A benchtop liquid sampler, built 60 times a year, needs a loose tray that lies on its flat base under the vial rack, catches drips and buffer spills, holds 1 L with the drain shut and lifts out for washing. In plan from the rack's first locating pin (x right, y back), the second pin is at (342, 251), and both have 6 mm spigots that pass down into the base; an 8 mm drain tube leaves at (144, 11.5), parked needles drip at x 374 and 382, and separate flat end walls close the tray with their inner faces at y −23.3 and 287.3. The base spans x −101 to 399, a drip lip at the rear hangs 32 mm above it, and a rubber plug for a 6 mm hole shuts an overflow in the left side.

The tray must be wide enough for the parked needles, low enough for the drip lip and cheap at 60 a year. A pressed or moulded tray would need a tool, so this is a channel of 1.2 mm DC01, laser-cut and bent twice, and powder-coated once the end walls, drain tube and pins are in.

It is 478 mm wide, which puts the right wall's inner face 4.8 mm beyond the outer needle line. The sides are 24 mm high and pass 8 mm under the lip. The length is the 310.6 mm between the end walls.

The overflow hole sits 16 mm above the underside. Up to its lower edge the tray holds 476 × 311 × 11.8 mm, or 1.7 L, which leaves room for the rack's feet. The pin holes are 6.1 mm and the drain hole 8.1 mm, close fits for joining. Nothing else fixes the tray: the spigots locate it on the base.

The model, in build123d:

```python
"""Drip tray. A channel whose two ends are welded in. It drains freely through its tube, and only lies on the base, so that it lifts out for washing.

The origin lies 149 to the right of the rack's first locating pin, 291.5 behind it and 52 below the tray's underside.
"""

from build123d import *

BASE_TOP = 52
TRAY_HALF, TRAY_FRONT, TRAY_BACK, TRAY_RIM, TRAY_T = 239, -316, -3, 76, 1.2
OVERFLOW, DRAIN = (-303, 68), (-5, -280)
SPOUT = (8, 6)
MID_Y = -166
RACK_X = 22
RACK_L = 380
RACK_W = 289
LEG, LEG_Z = 38, BASE_TOP + TRAY_T
LEGS = [(k * (RACK_L - LEG) / 2, s * (RACK_W - LEG) / 2) for k in (-1, 0, 1) for s in (-1, 1)]
PIN_SPIGOT = (6, 4)
PINS = [(RACK_X + x, MID_Y + y) for x, y in (LEGS[0], LEGS[-1])]
WAYS = {"+X": (1, 0, 0), "-X": (-1, 0, 0), "+Y": (0, 1, 0), "-Y": (0, -1, 0), "+Z": (0, 0, 1), "-Z": (0, 0, -1)}


def spots(side, level, points):
    """Places on the face that looks toward side; points give the two other coordinates in the order x, y, z."""
    k = "XYZ".index(side[1])
    across = (0, 1, 0) if k == 0 else (1, 0, 0)
    return [Plane((*p[:k], level, *p[k:]), across, WAYS[side]).location for p in points]


def turned(outline, mode=Mode.ADD):
    """A body of revolution about z from (diameter, z) corners."""
    with BuildSketch(Plane.XZ) as section:
        Polygon(*[(d / 2, z) for d, z in outline], align=None)
    return revolve(section.sketch, Axis.Z, mode=mode)


def holes(places, *steps):
    """Stepped holes, from (diameter, depth) corners of their wall."""
    with BuildPart() as cutter:
        turned([(0, 0), *[(d, -z) for d, z in steps], (0, -steps[-1][1])])
    with Locations(places):
        add(cutter.part, mode=Mode.SUBTRACT)


def drilled(places, d, depth):
    holes(places, (d, 0), (d, depth))


def prism(axis, span, corners, mode=Mode.ADD):
    """An outline of (u, v) or (u, v, radius) corners, extruded along an axis; u, v are the two other coordinates in the order x, y, z."""
    plane = {"X": Plane.YZ.offset(span[0]), "Y": Plane.XZ.offset(-span[0]), "Z": Plane.XY.offset(span[0])}[axis]
    with BuildSketch(plane) as outline:
        Polygon(*[c[:2] for c in corners], align=None)
        for u, v, radius in (c for c in corners if len(c) == 3):
            fillet(outline.vertices().sort_by_distance((u, v, 0))[0], radius)
    extrude(outline.sketch, span[1] - span[0], WAYS["+" + axis], mode=mode)


def folded(axis, span, line, t, r):
    """Sheet of thickness t bent at inside radius r; line is its outer face, running counter-clockwise."""
    legs = [Vector(b[0] - a[0], b[1] - a[1]).normalized() for a, b in zip(line, line[1:])]
    inward = [Vector(-leg.Y, leg.X) * t for leg in legs]
    shifts = [inward[0], *[(a + b) / (1 + a.dot(b) / t ** 2) for a, b in zip(inward, inward[1:])], inward[-1]]
    inner = [(u + s.X, v + s.Y) for (u, v), s in zip(line, shifts)]
    rounded = lambda points, radius: [points[0], *[(*p, radius) for p in points[1:-1]], points[-1]]
    prism(axis, span, rounded(line, r + t) + rounded(inner, r)[::-1])


with BuildPart() as tray:
    folded("Y", (TRAY_FRONT + TRAY_T, TRAY_BACK - TRAY_T), [(-TRAY_HALF, TRAY_RIM), (-TRAY_HALF, BASE_TOP), (TRAY_HALF, BASE_TOP), (TRAY_HALF, TRAY_RIM)], TRAY_T, TRAY_T)
    drilled(spots("+Z", LEG_Z, PINS), PIN_SPIGOT[0] + 0.1, TRAY_T)
    drilled(spots("+Z", LEG_Z, [DRAIN]), SPOUT[0] + 0.1, TRAY_T)
    drilled(spots("-X", -TRAY_HALF, [OVERFLOW]), 6, TRAY_T)

result = tray.part
```
